- Task: stop a hanging gripper jaw from bending back when it is pressed. Two share each jaw.
- Datum: upper front corner, mid-thickness; y to the rear, z up.
- Above: a block 70 mm long from y = 0. M6 screws come down at y = 22 and 52 and reach 14.4 mm in.
- In front: a 10 mm aluminium jaw plate on y = 0. M6 screws come through it at z = -34, -134 and -234 and reach 12.4 mm in.
- Load on each: 840 N to the rear at z = -204.
- The whole tool hangs on a robot's arm, so mass counts.
- Indoors; 120 a year, without casting patterns.

The bending moment grows from nothing near the bottom to 840 x 0.204 = 171 N m at the top, and the outline follows it. The plate is 264 mm tall, 70 mm deep at the top and 22 mm at the foot. It is milled from 12 mm 6061-T6 and anodised.

Twelve millimetres is set by the screws: an M6 thread in the edge leaves 3 mm of metal on each side. The threads run 16 mm deep.

Four holes, from 36 mm down to 16 mm, take weight out of the middle, where bending stress is low. Through the largest, 66 mm down, the moment is 116 N m, and the stress about 20 MPa without any help from the jaw plate. The weakest section is through the thread of the top jaw screw, 34 mm down. There the moment is 143 N m, and the stress about 23 MPa, a tenth of what 6061-T6 yields at.

At the top, the gusset tips on its rear corner. The front M6 screw, 48 mm away, carries about 3.1 kN.

The model, in FreeCAD:

```python
"""Gusset."""

import FreeCAD as App
import Part
from FreeCAD import Vector

UP = Vector(0, 0, 1)
FRONT = Vector(0, -1, 0)
PITCH = {3: 0.5, 4: 0.7, 5: 0.8, 6: 1, 8: 1.25, 10: 1.5, 16: 1.5}
TAP_DRILL = {4: 3.3, 5: 4.2, 6: 5, 8: 6.8, 10: 8.5, 16: 14.5}
RUN_OUT = 2  # pitches of tap drill under a blind thread
HANGER_L = 70
HANGER_SLOT_H = 24
HANGER_GUSSET_SCREWS = [(0, y, -HANGER_SLOT_H) for y in (22, 52)]
GUSSET_T, GUSSET_H, GUSSET_HEEL, EDGE_THREAD = 12, 264, 22, 16
GUSSET_OUTLINE = [(0, 0), (0, -GUSSET_H), (GUSSET_HEEL, -GUSSET_H, 3), (HANGER_L, -GUSSET_HEEL, 3), (HANGER_L, 0)]
GUSSET_TOP_HOLES = [(0, y, 0) for _, y, _ in HANGER_GUSSET_SCREWS]
GUSSET_JAW_HOLES = [(0, 0, -34 - 100 * k) for k in range(3)]
GUSSET_LIGHT_HOLES = [(31, -66, 36), (27, -106, 30), (21, -164, 24), (17, -200, 16)]  # y, z, diameter


def outline(corners):
    """A plate through corners (y, z); a third number rounds that corner."""
    points = [Vector(-GUSSET_T / 2, c[0], c[1]) for c in corners]
    face = Part.Face(Part.makePolygon(points + points[:1]))
    plate = face.extrude(Vector(GUSSET_T, 0, 0))
    for y, z, *radius in corners:
        if radius:
            corner = Vector(0, y, z)
            edges = [e for e in plate.Edges if e.CenterOfMass.distanceToPoint(corner) < 0.001]
            plate = plate.makeFillet(radius[0], edges)
    return plate


def drilled(shape, points, normal, d, depth):
    return shape.cut([Part.makeCylinder(d / 2, depth, Vector(*p), -normal) for p in points])


def blind_tapped(shape, points, normal, thread, depth):
    shape = drilled(shape, points, normal, thread, depth)
    return drilled(shape, points, normal, TAP_DRILL[thread], depth + RUN_OUT * PITCH[thread])


def make_gusset():
    gusset = outline(GUSSET_OUTLINE)
    for y, z, d in GUSSET_LIGHT_HOLES:
        gusset = drilled(gusset, [(-GUSSET_T / 2, y, z)], Vector(-1, 0, 0), d / 1, GUSSET_T)
    gusset = blind_tapped(gusset, GUSSET_TOP_HOLES, UP, 6, EDGE_THREAD)
    gusset = blind_tapped(gusset, GUSSET_JAW_HOLES, FRONT, 6, EDGE_THREAD)
    return gusset


result = make_gusset()
Part.show(result)
```
